- Carries the outer finger of a toy scorpion's pincer. It hangs under the upper arm and doesn't move against it.
- Datum: the elbow pin's axis, at the arm's flat underside.
- Two pins stand down from the arm, at the elbow and 24.4 mm from it. Each has 4.5 mm of grip for a 4 mm hole.
- The finger sits 22 mm from the elbow, at 118 degrees to the line from the elbow to the second pin, anticlockwise as seen from above. Its stud, for a 4 mm hole, comes from above and reaches 6.2 mm below the datum plane.
- A child presses each pin and the finger in by thumb, with up to 30 N, and pulls them apart again.
- The piece is reused in other builds, so several more 4 mm holes are wanted along the finger's side, up to 50 mm from the elbow.
- Yearly need: 200,000.

Two pins 24.4 mm apart fix the piece against turning, so it becomes a bent bar with the elbow at its corner. One leg runs back to the second pin. The other runs out past the finger.

The bar is 7 mm wide and 5 mm thick. That takes the full 4.5 mm grip of the pins and lets the finger's stud show 1.2 mm below, where a child can push it out again. Spare holes sit at 9.3, 36.5 and 45.6 mm from the elbow, on the finger's line.

I mould it in ABS, which is tough enough for repeated pressing. A solid bar would sink at the surface, so it is cored from one face to a 1.4 mm floor and 1.2 mm side walls. Each hole keeps a ring 6.2 mm across, which backs the pin over its whole length. Core pins meet half way through each hole, and both mouths have a 0.3 mm lead-in.

CAD program (CadQuery, mm):

```python
"""Forearm left."""

import math
import cadquery as cq

LINK = 5
LINK_R = 3.5
HOLE = 4
WALL, FLOOR, RING_R = 1.2, 1.4, 3.1
DRAFT = 1
BLEND = 0.6
EDGE = 0.35
LEAD_IN = 0.3
PLAY = 0.2
ELBOW_AT = (-25.5, -31.2)
ARM_MID = (-9.7, -12.6)
FOREARM_WAY, FOREARM_HOLES = 168, (9.3, 22, 36.5, 45.6)


def minus(a, b):
    return a[0] - b[0], a[1] - b[1]


def polar(a, r, angle):
    return a[0] + r * math.cos(math.radians(angle)), a[1] + r * math.sin(math.radians(angle))


def heading(a, b):
    return math.degrees(math.atan2(b[1] - a[1], b[0] - a[0]))


def lean(height, draft=DRAFT):
    return abs(height) * math.tan(math.radians(draft))


ORIGIN = (0, 0)


def outline(corners, z=0, inset=0):
    """The closed outline round the corners (x, y, r); plain corners are blended."""
    normals, arcs = [], []
    for a, b in zip(corners, corners[1:] + corners[:1]):
        sine = (a[2] - b[2]) / math.dist(a[:2], b[:2])
        normals.append(heading(a, b) - 90 + math.degrees(math.asin(sine)))
    for (x, y, r), before, after in zip(corners, normals[-1:] + normals, normals):
        centre = (x, y)
        turn = (after - before + 180) % 360 - 180
        hand, r = math.copysign(1, r or turn), r - inset
        turn = hand * (hand * turn % 360)
        if r * hand < BLEND:
            shift = (r - hand * BLEND) / math.cos(math.radians(turn / 2))
            centre, r = polar(centre, shift, before + turn / 2), hand * BLEND
        arcs.append([polar(centre, r, before + turn * t) for t in (0, 0.5, 1)])

    start, middle, end = arcs[0]
    wire = cq.Workplane("XY", origin=(0, 0, z)).moveTo(*start).threePointArc(middle, end)
    for start, middle, end in arcs[1:]:
        wire = wire.lineTo(*start).threePointArc(middle, end)
    return wire.close()


def pocket(corners, depth, rings):
    """The room cored out from the underside, leaving a ring round each hole."""
    low, high = -2 * PLAY, depth + PLAY
    r = RING_R + lean(depth)
    ring = cq.Solid.makeCone(r - lean(high - low), r, high - low, cq.Vector(0, 0, low))
    room = outline(corners, -PLAY, WALL).extrude(depth + PLAY, taper=DRAFT)
    return room.cut(cq.Workplane("XY").pushPoints(rings).eachpoint(lambda loc: ring.moved(loc)))


def flat_link(corners, holes):
    """A flat link, cored from its underside, with pin holes right through."""
    return (
        outline(corners)
        .extrude(LINK, taper=DRAFT)
        .faces(">Z")
        .edges()
        .fillet(EDGE)
        # pin holes, with a lead-in at each open end
        .faces(">Z")
        .workplane(origin=(0, 0, 0))
        .pushPoints(holes)
        .hole(HOLE)
        .edges("%CIRCLE")
        .filter(lambda e: abs(e.radius() - HOLE / 2) < 1e-4)
        .chamfer(LEAD_IN)
        .cut(pocket(corners, LINK - FLOOR, holes))
    )


def make_forearm_left():
    """Its heel lies under the arm, to which two pins hold it. z runs up from the cored underside; the datum plane is at z = 5."""
    heel, holes = minus(ARM_MID, ELBOW_AT), [polar(ORIGIN, d, FOREARM_WAY) for d in FOREARM_HOLES]
    half = (FOREARM_WAY - heading(ORIGIN, heel)) / 2
    crook = polar(ORIGIN, LINK_R / math.sin(math.radians(half)), FOREARM_WAY - half)
    corners = [(*holes[-1], LINK_R), (0, 0, LINK_R), (*heel, LINK_R), (*crook, 0)]
    return flat_link(corners, [heel, ORIGIN, *holes])


result = make_forearm_left()
```
